The upper of two rollers that pull card through a music movement needs a shaft, 100,000 a year. Distances run along the axis from the outer face of the plate at the handle end. The shaft turns in 3.0 mm holes in two plates, at 0 to 1.2 mm and 81.0 to 82.2 mm, with about 0.1 mm of end float. A nylon gear is pressed on between 1.25 and 8.1 mm, with its teeth at 4.6 to 6.1 mm. A soft plastic roller is moulded on from 11 to 75 mm. Both must turn with the shaft, at up to about 130 N mm if the card jams. The card loads the roller with 25 N, spread along it, and the shaft should bow by less than 0.1 mm. Room conditions.

Gear and roller both have to be driven, so I start from hexagonal bar, 4 mm across flats, in free-cutting steel. The flats carry the torque for both, with no pin or knurl, and only the ends need turning. It is nickel plated.

Treating the 25 N as spread over the 81 mm between plates, the bow is 5 × 25 × 81³ / (384 × 206,000 × 15.4) ≈ 0.055 mm. Bar of 3 mm would bow about three times as much.

The journals are 2.9 mm. At the handle end this diameter continues to 5.4 mm, so the gear's front part is centred on a round seat. The hexagon starts there, 0.8 mm behind the front of the teeth, which leaves a web of plastic in the gear.

Beyond the roller the shaft is turned to 3.8 mm round. Its shoulder at 80.95 mm meets the far plate, and the gear's hub meets the near one. Together they limit the end float.

The part in CadQuery (millimetres):

```python
"""Pressure shaft."""

import math

import cadquery as cq

WHEEL_W = 3
SIDE_GAP = 0.3
FLOAT = 0.2
BRACKET_T = 1.2
BACK_Y = -43.5
FAR_Y = 37.5
REAR_Y = BACK_Y + BRACKET_T
HEX = 4
JOURNAL_D = 2.9
ROLLER_FLOAT = 0.1
LEAD_IN = 0.2
SHAFT_Y, SHAFT_L, JOURNAL_L = BACK_Y, FAR_Y + BRACKET_T - BACK_Y, BRACKET_T + ROLLER_FLOAT / 2
PINION_Y = REAR_Y + FLOAT / 2
FEED_Y = PINION_Y + WHEEL_W + SIDE_GAP
ROLLER_ENDS = (-32.5, 31.5)
HEX_Y = FEED_Y + 0.8  # the hexagon starts inside the roller gear's rim, behind a web that carries the front hub
HEX_END, NECK_D = ROLLER_ENDS[1] + 0.5, 3.8  # beyond the roller its shaft is turned round


def make_journals():
    return (
        cq.Workplane("XY")
        .circle(JOURNAL_D / 2)
        .extrude(SHAFT_L)
        .edges("%CIRCLE")
        .chamfer(LEAD_IN)
    )


hexagon = (
    cq.Workplane("XY", origin=(0, 0, HEX_Y - SHAFT_Y))
    .polygon(6, HEX / math.cos(math.pi / 6))
    .extrude(HEX_END - HEX_Y)
)
neck = (
    cq.Workplane("XY", origin=(0, 0, HEX_END - SHAFT_Y))
    .circle(NECK_D / 2)
    .extrude(SHAFT_Y + SHAFT_L - JOURNAL_L - HEX_END)
)

result = make_journals().union(hexagon).union(neck)
```
